Job: the pivot of a crank that lifts a mower's cutting deck.

Datum is the outer face of the crank, a 10 mm plate with a reamed 16 mm hole. Inboard of it is a frame tube with two plastic collar bushes of 16 mm bore, one at each end. Each is 16 mm long plus a 1 mm collar, and they measure 56 mm over the collars. Crank and pin turn together in the bushes, through 53 degrees.

If the deck jams and the actuator stalls, 6.4 kN pulls across the pin, in effect at the crank's outer face. The crank must never come off or bind, and end play should stay under 0.5 mm. Wet grass and grit reach it. A depot with a press and hand tools must be able to change it. We need 800 a year.

At stall the load acts about 19 mm outside the middle of the first bush: 6.4 kN x 19.2 mm is 123 N m. On the 15.95 mm journal that gives about 310 MPa. Normalised bar this thick yields at about 305, so the C45 is ordered tempered: about 430.

The pin is turned from bar and zinc plated. Its first 9 mm measure 16.06 mm and press into the crank, so the two turn as one. A 26 mm head, 3 mm thick, stops against the plate. The rest is 0.05 mm under the bushes' bore and runs free.

The far end steps down to an M12 thread, 20 mm long, for a washer and lock nut. The step lies 66.4 mm from the head, 0.4 mm more than crank and bushes need. The nut therefore tightens on steel and cannot pinch the collars. A relief groove lets the thread run out, after a 2 mm land that centres the washer.

The model, in FreeCAD:

```python
"""Pivot pin."""

import FreeCAD as App
import Part
from FreeCAD import Vector

PIN_D, PIN_HEAD_D, PIN_HEAD_H = 16, 26, 3
SLEEVE_L = 54
BUSH_FLANGE = 1
CRANK_T = 10
PRESS = 0.06  # interference of the pin in the crank's reamed hole
PIN_L = CRANK_T + 2 * (BUSH_FLANGE + 0.2) + SLEEVE_L  # to its shoulder
PIN_THREAD, PIN_THREAD_L = 12, 20
HUB_THREAD = 11.11
PITCH = {3: 0.5, 4: 0.7, 5: 0.8, 6: 1, 8: 1.25, 10: 1.5, HUB_THREAD: 1.27, 12: 1.75, 16: 2, 42: 2}
RELIEF = (2, 5.5)  # where a turned thread runs out, from its shoulder


def stud(d, length, shoulder):
    """Half section of a threaded end that stands on a shoulder: a land for the washer, relief, thread and chamfer."""
    root = round(d / 2 - 0.7 * PITCH[d], 1)
    near, far = (shoulder + z for z in RELIEF)
    return [(d / 2, shoulder), (d / 2, near), (root, near), (root, far), (d / 2, far), (d / 2, shoulder + length - d / 2 + root), (root, shoulder + length)]


def pin_profile():
    seat, journal = (PIN_D + PRESS) / 2, PIN_D / 2 - 0.025
    head = [(PIN_HEAD_D / 2 - 1, -PIN_HEAD_H), (PIN_HEAD_D / 2, 1 - PIN_HEAD_H), (PIN_HEAD_D / 2, 0)]
    return [*head, (seat, 0), (seat, CRANK_T - 1), (journal, CRANK_T), (journal, PIN_L - 0.5), (journal - 0.3, PIN_L), *stud(PIN_THREAD, PIN_THREAD_L, PIN_L)]


profile = [(0, -PIN_HEAD_H), *pin_profile(), (0, PIN_L + PIN_THREAD_L)]

section = Part.Face(Part.makePolygon([Vector(x, 0, z) for x, z in profile + profile[:1]]))

result = section.revolve(Vector(0, 0, 0), Vector(0, 0, 1), 360)
Part.show(result)
```
